One gear motor steers two wheels of a delivery robot through a two-armed lever, which pushes both rods or pulls both.

Datum: motor axis and the lever's upper face, which meets the motor's flange. Sizes in mm.

- Flange: 44 across, 14 pilot 5 long, four M6 on a 32 circle at 45 degrees to the beam, one 6 dowel on the same circle, straight away from the beam
- Rod pins, M8, from below: one 36 toward the chassis beam; the other 35.5 away from it and 6.5 toward the farther wheel
- Rod ends pass 15.5 below the datum; near full lock the rods themselves, hexagons 14 across flats with a flat upward, pass under the lever 13 below the datum
- Stop pin, 8, hardened, at 42 radius: 8.7 toward the nearer wheel and 41.1 away from the beam; it strikes a plate about 10.5 above the datum
- Torque 90 Nm peak; one rod may take it all: 2.5 kN square to the lever, and up to 5.7 kN along it near full lock
- Splash and salt; 2,000 a year

The hardest blows come at the stop. At 90 Nm its pin pushes with 90 / 0.042 = 2.1 kN, 10.5 mm above the lever. Over 12 mm of hole that gives about 200 MPa at the edge, too near the yield of common aluminium for repeated blows. I use C45 steel, 12 mm thick. It rusts in splash and salt, so the lever is painted; its bores, threads and all clamped faces, those under the rod pins' washers too, are masked. They are fitted clean and dry, so that the screws' locking patches hold, and what stays bare is waxed afterwards.

The outline is a plain 40 x 100 mm plate with 10 mm corners, so a laser cuts it and no tool is needed for 2,000 a year. The holes are drilled and finished to fit.

The four motor screws are sunk 6.5 mm into the lower face, because the rods pass close underneath. Across these holes 2.5 kN bends the lever to about 36 MPa, and the pull along it adds up to about 200, since it acts 14 mm below the lever's middle. Together they stay under C45's yield of some 340.

A 14 mm bore centres it on the motor's pilot, and the dowel carries torque without relying on screw friction. The full 12 mm thickness is threaded for each M8 rod pin.

The model, in build123d:

```python
"""Crank."""

import math
from functools import cache
from build123d import *

LEVER_R = 36
CRANK_T = 12
CRANK_FAR_PIN = (-6.5, 35.5)
CRANK_BORE = 14
CRANK_HALF, CRANK_REACH, CRANK_CORNER, COUNTERBORE = 20, 50, 10, (11, 6.5)
OUTPUT_PCD = 32
DOWEL_D = 6
STOP_PIN_R = 42
STOP_PIN_ANGLE = 78
STOP_PIN_D = 8
Z = Vector(0, 0, 1)
CLEAR = {3: 3.4, 4: 4.5, 5: 5.5, 6: 6.6, 8: 9}
CRANK_PINS = [(0, -LEVER_R), CRANK_FAR_PIN]


def around(count, radius, start=0):
    return [(radius * math.cos(t), radius * math.sin(t)) for t in (math.radians(start + k * 360 / count) for k in range(count))]


def rounded(width, height, radius, plane=Plane.XY):
    with BuildSketch() as sketch:
        RectangleRounded(width, height, radius)
    return plane * sketch.face()


def posts(places, way, d, length, draft=0, mode=Mode.ADD):
    """Cylinders from each place along way; with draft they widen as they go."""
    grow, base = length * math.tan(math.radians(draft)), (Align.CENTER, Align.CENTER, Align.MIN)
    with Locations(*[Plane(p, z_dir=way) for p in places]):
        if draft:
            Cone(d / 2, d / 2 + grow, length, align=base, mode=mode)
        else:
            Cylinder(d / 2, length, align=base, mode=mode)


def holes(places, way, d, depth, draft=0):
    posts(places, way, d, depth, draft, Mode.SUBTRACT)


OUTPUT_SCREWS = around(4, OUTPUT_PCD / 2, 45)
DOWEL_AT = (0, OUTPUT_PCD / 2)
STOP_PIN_AT = around(1, STOP_PIN_R, STOP_PIN_ANGLE)[0]


@cache
def make_crank():
    """Its screws are sunk, for the rods pass under them. z = 0 is the lower face, 12 mm below the brief's datum; x points toward the nearer wheel, y away from the beam."""
    with BuildPart() as part:
        extrude(rounded(2 * CRANK_HALF, 2 * CRANK_REACH, CRANK_CORNER), CRANK_T)
        for places, d in (([(0, 0)], CRANK_BORE), ([DOWEL_AT], DOWEL_D), ([STOP_PIN_AT], STOP_PIN_D), (OUTPUT_SCREWS, CLEAR[6])):
            holes(places, Z, d, CRANK_T)
        holes(OUTPUT_SCREWS, Z, *COUNTERBORE)
        holes(CRANK_PINS, Z, 8, CRANK_T)  # M8
    return part.part


result = make_crank()
```
